An instrument head hangs from a two-part arm and must stay plumb. One rod runs up the first part of the arm, a second runs on to the head. At the elbow this part passes the motion from one to the other. The datum is the elbow pin's axis, with x rearward and z up.

- It turns on a 6906 ball bearing (30 × 47 × 9) on the pin.
- First rod: pivot at x −55, z 0, on the near face.
- Second rod: pivot at x −7.4, z 84.7, on the far face.
- Each rod's eye turns on a 10 mm bearing, held by an M10 screw with 11 mm of thread beyond the eye and its 1 mm shim.
- A 100 N pull on the head, 644 mm below its pivot, puts up to 1.0 kN in the second rod and 1.8 kN in the first, at the arm's worst angles.
- Play at the elbow shows as a shaking image.
- Indoor use; 200 needed yearly.

Two levers of 55 and 85 mm at nearly a right angle call for a flat plate, with a rod on each face so that they pass each other. I mill it from 12 mm 6061-T6. That thickness holds the 9 mm bearing against a 3 mm shoulder, and gives each M10 screw its full 11 mm of thread.

The hub is 60 mm across, which leaves 6.5 mm round the bearing. The outline runs from it to two eyes of 22 mm, with a hollow of 12 mm radius between the levers. At the smaller lever's eye, 1.8 kN over (22 − 10) × 12 mm is about 13 MPa, so strength is no worry.

The bearing's seat is bored slightly under size for a press fit, since a loose ring would show in the image.

The part in build123d (millimetres):

```python
"""Bell crank."""

import math
from functools import cache
from typing import NamedTuple
from build123d import *

AXLE_X, AXLE_Z = -190, 1140  # main pivot
UPRIGHT = 880
ARM = 1060
ARM_Y = 85  # plane of curved arm, rear link and counterweight
LEVEL_ARM, TIE_ARM = 55, 85  # levers of the two levelling parallelograms
TIE_LEAN = 5  # the second lever leans forward to the middle of the lift
LEAN = 45.5
LIFT = 10.5
LEAD_IN = 0.5  # chamfer on seats and shaft ends
WORLD = Location()
AXLE = Pos(AXLE_X, 0, AXLE_Z)
UP = AXLE * Rot(0, 90 - LEAN, 0)
ELBOW = Pos((UP * Pos(-UPRIGHT, ARM_Y, 0)).position)
BOOM = ELBOW * Rot(0, LIFT, 0)
TIP = Pos((BOOM * Pos(-ARM, 0, 0)).position)
CUT = Mode.SUBTRACT
FACING = {"+z": Rot(0, 0, 0), "-z": Rot(180, 0, 0), "+y": Rot(-90, 0, 0), "-y": Rot(90, 0, 0), "+x": Rot(0, 90, 0), "-x": Rot(0, -90, 0)}
PITCH = {3: 0.5, 4: 0.7, 5: 0.8, 6: 1, 8: 1.25, 10: 1.5, 12: 1.75, 16: 2}
TAPPING_PILOT = 2.3


def point(axis, level, spot=(0, 0)):
    """Sketches across x are (y, z), across y (x, z), across z (x, y)."""
    xyz = list(spot)
    xyz.insert("xyz".index(axis), level)
    return Vector(*xyz)


def facing(way, level=0, spot=(0, 0)):
    """A place whose z points that way."""
    return Pos(point(way[1], level, spot)) * FACING[way]


def polar(radius, angle, centre=(0, 0)):
    return centre[0] + radius * math.cos(math.radians(angle)), centre[1] + radius * math.sin(math.radians(angle))


def corner(before, at, after, radius):
    """Start, middle and end of the arc that rounds a corner."""
    u, v = (before - at).normalized(), (after - at).normalized()
    half = math.radians(u.get_angle(v)) / 2
    reach = radius / math.tan(half)
    return at + u * reach, at + (u + v).normalized() * (radius / math.sin(half) - radius), at + v * reach


def closed(turns):
    """A sketch bounded by arcs (start, middle, end) and the straights between them."""
    with BuildSketch() as sketch:
        with BuildLine():
            for (start, middle, end), following in zip(turns, turns[1:] + turns[:1]):
                if (end - start).length > 1e-6:
                    ThreePointArc(start, middle, end)
                if (following[0] - end).length > 1e-6:
                    Line(end, following[0])
        make_face()
    return sketch.sketch


def contour(*corners):
    """A polygon of (a, b) or (a, b, corner radius)."""
    at = [Vector(*c[:2]) for c in corners]
    return closed([corner(at[k - 1], at[k], at[(k + 1) % len(at)], c[2]) if c[2:] and c[2] else (at[k],) * 3 for k, c in enumerate(corners)])


def belt(*wheels):
    """The outline of a belt laid anticlockwise round circles (a, b, radius); a negative radius is a hollow."""
    def heading(p, q):
        return math.degrees(math.atan2(q[1] - p[1], q[0] - p[0]) + math.asin((p[2] - q[2]) / math.dist(p[:2], q[:2])))
    turns = []
    for k, wheel in enumerate(wheels):
        come, go = heading(wheels[k - 1], wheel), heading(wheel, wheels[(k + 1) % len(wheels)])
        sweep = (go - come) % 360 - (360 if wheel[2] < 0 else 0)
        turns.append(tuple(Vector(*polar(wheel[2], come - 90 + sweep * f, wheel)) for f in (0, 0.5, 1)))
    return closed(turns)


def extrusion(axis, start, end, sketch, draft=0, edge=0):
    """A sketch extruded along an axis; it narrows by the draft toward the end, whose edge may be rounded."""
    plane = {"x": Plane.YZ, "y": Plane.XZ, "z": Plane.XY}[axis].shift_origin((0, 0, 0))
    way = point(axis, 1 if end > start else -1)
    faces = [Pos(point(axis, start)) * (plane * face) for face in sketch.faces()]
    with BuildPart() as piece:
        for face in faces:
            extrude(face if face.normal_at().dot(way) > 0 else Face(face.wrapped.Reversed()), abs(end - start), dir=way, taper=draft)
        if edge:
            fillet([e for face in piece.faces().group_by(Axis((0, 0, 0), way))[-1] for e in face.outer_wire().edges()], edge)
    return piece.part


def prism(axis, start, end, sketch, mode=Mode.ADD, draft=0, edge=0):
    add(extrusion(axis, start, end, sketch, draft, edge), mode=mode)


def revolution(*profile):
    """A solid turned about z from (diameter, z) or (diameter, z, corner radius)."""
    with BuildPart() as piece:
        revolve(Plane.XZ * contour(*[(p[0] / 2, *p[1:]) for p in profile]), Axis.Z)
    return piece.part


def seat(place, diameter, depth, through=0, beyond=0):
    """A bore with a lead-in, down from a place; a smaller hole may go on beyond its shoulder."""
    rest = [(through, -depth), (through, -depth - beyond), (0, -depth - beyond)] if through else [(0, -depth)]
    add(place * revolution((0, 0), (diameter + 2 * LEAD_IN, 0), (diameter, -LEAD_IN), (diameter, -depth), *rest), mode=CUT)


def bearing_seat(place, number, depth, beyond=3):
    """An N7 seat (R6 for a needle bearing), with a shoulder for the outer ring."""
    seat(place, BEARINGS[number][1] - (NEEDLE_GRIP if number == NEEDLE else BEARING_GRIP), depth, BEARING_SHOULDERS[number], beyond)


class Screws(NamedTuple):
    """One set of screws: thread, length, what they pass before the thread bites, and where their heads bear."""
    size: float
    length: float
    grip: float
    places: list
    head: str = "cap"

    def within(self, *frames):
        return self._replace(places=[frame * place for frame in frames for place in self.places])


def screws(size, length, grip, frame, way, level, spots, head="cap"):
    return Screws(size, length, grip, [frame * facing(way, level, spot) for spot in spots], head)


def holes(fixing, frame, *profile):
    cutter = revolution((0, profile[0][1]), *profile, (0, profile[-1][1]))
    add([frame.inverse() * place * cutter for place in fixing.places], mode=CUT)


def tap(fixing, frame=WORLD, through=0, over=1):
    """Tapped holes, or pilot holes for tapping screws; through is the thickness that the tap goes right through."""
    d, top = fixing.size, over - fixing.grip
    if fixing.head == "tapping":
        holes(fixing, frame, (TAPPING_PILOT, top), (TAPPING_PILOT, -fixing.length - 1))
    elif through:
        holes(fixing, frame, (d, top), (d, -fixing.grip - through - 1))
    else:
        end, core = -fixing.length - math.ceil(1.5 * PITCH[d]), round(d - PITCH[d], 2)
        holes(fixing, frame, (d, top), (d, end), (core, end), (core, end - math.ceil(2 * PITCH[d])))


NEEDLE, NEEDLE_GRIP = "PNA 17/35", 0.04  # an aligning needle roller bearing, 17 kN static
BEARINGS = {6010: (50, 80, 16), 6906: (30, 47, 9), 6805: (25, 37, 7), 6003: (17, 35, 10), 6001: (12, 28, 8), 6000: (10, 26, 8), NEEDLE: (17, 35, 16)}
BEARING_SHOULDERS, BEARING_GRIP = {6010: 73, 6906: 42, 6805: 34, 6003: 31, 6001: 24, 6000: 22, NEEDLE: 31}, 0.02
BELL_Y, BELL_T, ROD_T = 73, 12, 8
TIE_SPOT = polar(TIE_ARM, 90 + TIE_LEAN)
ROD_SHIM = 1
LEVEL_HEAD = screws(10, 20, ROD_T + ROD_SHIM, ELBOW, "-y", BELL_Y - ROD_SHIM - ROD_T - ARM_Y, [(-LEVEL_ARM, 0)], "button")


@cache
def make_bell_crank():
    near = BELL_Y - ARM_Y
    with BuildPart() as piece:
        prism("y", near, near + BELL_T, belt((0, 0, 30), (*TIE_SPOT, 11), (-36, 34, -12), (-LEVEL_ARM, 0, 11)))
        bearing_seat(facing("-y", near), 6906, 9)
        tap(LEVEL_HEAD, ELBOW, through=BELL_T)
        tap(TIE_ROOT, ELBOW, through=BELL_T)
    return piece.part


TIE_Y = BELL_Y + BELL_T + ROD_SHIM - ARM_Y
TIE_ROOT, TIE_TIP = (screws(10, 20, ROD_T + ROD_SHIM, frame, "+y", TIE_Y + ROD_T, [TIE_SPOT], "button") for frame in (ELBOW, TIP))

result = make_bell_crank()
```
